When the rider brakes, this rod pushes from the pedal's ball joint towards the rear master cylinder. Datum: the ball's centre; lengths run rearward.

- Front: a bought rod end whose shank ends at 36 mm, tapped M8 x 17 mm deep. A 4 mm jam nut locks it. The link must be able to grow by 4 mm with at least 10 mm of thread still engaged.
- Rear: a steel sleeve with a 9 mm bore, 30 mm deep. The bore's flat floor lies at 182 mm and takes the thrust; the sleeve ends at 207 mm, on the pushrod.
- Two M5 screws in the sleeve, 9.5 mm ahead of that floor, must hold the rod in the sleeve and let a spanner on the sleeve turn it.
- Load: 4.3 kN of thrust in a panic stop.
- Under the motorcycle, in spray and salt.
- 4,000 a year, in black.

Thrust makes this a strut. Over the 207 mm from ball to pushrod, a 10 mm diameter buckles at π² x 210,000 x 491 / 207² = 23.7 kN, over five times the load. The narrowest section, the 6.3 mm thread relief, sees 4,300 / 31.2 = 138 MPa. I turn it from 42CrMo4 bar and electro-coat it black, with the thread masked.

With 14 mm of thread in the rod end, the rod is 160 mm long. The link can then grow by 4 mm and keep 10 mm engaged. The thread portion is 20.5 mm long including the relief, just enough for the 14 mm and the jam nut, so the link hardly shortens.

The rear spigot is 8.9 mm across and 30.5 mm long. It is 0.5 mm longer than the bore is deep, so its end meets the floor before the shoulder meets the sleeve.

A groove 5.6 mm wide and 6.5 mm across its root takes the tips of the M5 screws. They hold the rod endways by the groove's walls and grip it against turning by friction alone, which needs a test.

CAD program (OpenSCAD, mm):

```openscad
// Rod. Z runs rearward from its front end, which lies 22 mm behind the ball's centre.

$fn = 96;
eps = 0.01;

ROD_D = 10;
ROD_L = 160;
ROD_THREAD = 8;
ROD_THREAD_L = 20.5;
SLEEVE_DEPTH = 30;
SPIGOT_D = 8.9;
SPIGOT_L = 30.5;
CROSS_AT = 20.5;
RELIEF_D = 6.3;
RELIEF_W = 2;
NECK_D = 6.5;  // the groove in which the sleeve screws bear
NECK_W = 5.6;
NECK_AT = ROD_L - SLEEVE_DEPTH + CROSS_AT;

r = ROD_D / 2;
m = ROD_THREAD / 2;
root = RELIEF_D / 2;
s = SPIGOT_D / 2;
shoulder = ROD_L - SPIGOT_L;

module rod() {
    rotate_extrude()
        polygon([
            [0, 0],
            [root, 0],
            [m, m - root],
            [m, ROD_THREAD_L - RELIEF_W],
            [root, ROD_THREAD_L - RELIEF_W],
            [root, ROD_THREAD_L],
            [r - 0.5, ROD_THREAD_L],
            [r, ROD_THREAD_L + 0.5],
            [r, shoulder],
            [s, shoulder],
            [s, ROD_L - 0.5],
            [s - 0.5, ROD_L],
            [0, ROD_L],
        ]);
}

module neck() {
    translate([0, 0, NECK_AT])
        difference() {
            cylinder(h = NECK_W, r = ROD_D, center = true);
            cylinder(h = NECK_W + 2 * eps, d = NECK_D, center = true);
        }
}

difference() {
    rod();
    neck();
}
```
